- Goes between a 3 kg battery and the folded metal tray that it stands in, on a robot that drives over door sills.
- Tray floor: flat for 178 x 78 mm, then it curves up into the walls.
- Four M4 button heads, 7.6 mm across and 2.2 mm high, stand on that floor at the corners of a 150 x 50 mm rectangle about its centre.
- The battery's plastic case, 180 x 80 mm, must not touch them.
- Two straps pull the battery down; it is changed often.
- Dry indoor use, 50 a year.

The pad has to keep the case off four screw heads and take up small knocks. Foam does both and lets the straps stay tight. I cut it from 4 mm sheet, which is 1.8 mm more than the heads' height.

It covers the whole flat floor, 178 x 78 mm, so the battery's weight makes only about 2 kPa: 29 N on 13,500 mm². The straps press far harder. Pulled to 100 N, each bears down with both its legs, which makes 429 N with the weight, or 32 kPa. Soft foam would let the case down onto the heads, and any foam sinks further under a lasting pull, so order firm closed-cell polyethylene that takes at least 100 kPa to squeeze by 25%, three times that load. It then gives less than 1 mm when the straps are pulled, and the 0.8 mm or more that is left above the heads is room for the slow sinking. A larger pad would climb the tray's bends and lift at its edges. The corners have a 5 mm radius.

Four 10 mm holes leave 1.2 mm round each head, so the pad drops over the screws and they keep it from sliding when the battery is changed. No glue is needed.

The model, in CadQuery:

```python
"""Battery pad."""

import cadquery as cq

SHEET_T = 2
SHEET_R = 2
TRAY, TRAY_SCREWS, FOAM_T = (186, 86, 13), (150, 50), 4

length, width = [size - 2 * (SHEET_T + SHEET_R) for size in TRAY[:2]]

result = (
    cq.Workplane("XY")
    .rect(length, width)
    .extrude(FOAM_T)
    .edges("|Z")
    .fillet(5)
    .faces(">Z")
    .workplane(origin=(0, 0, FOAM_T))
    .rarray(*TRAY_SCREWS, 2, 2)
    .hole(10)  # room for the screw heads
)
```
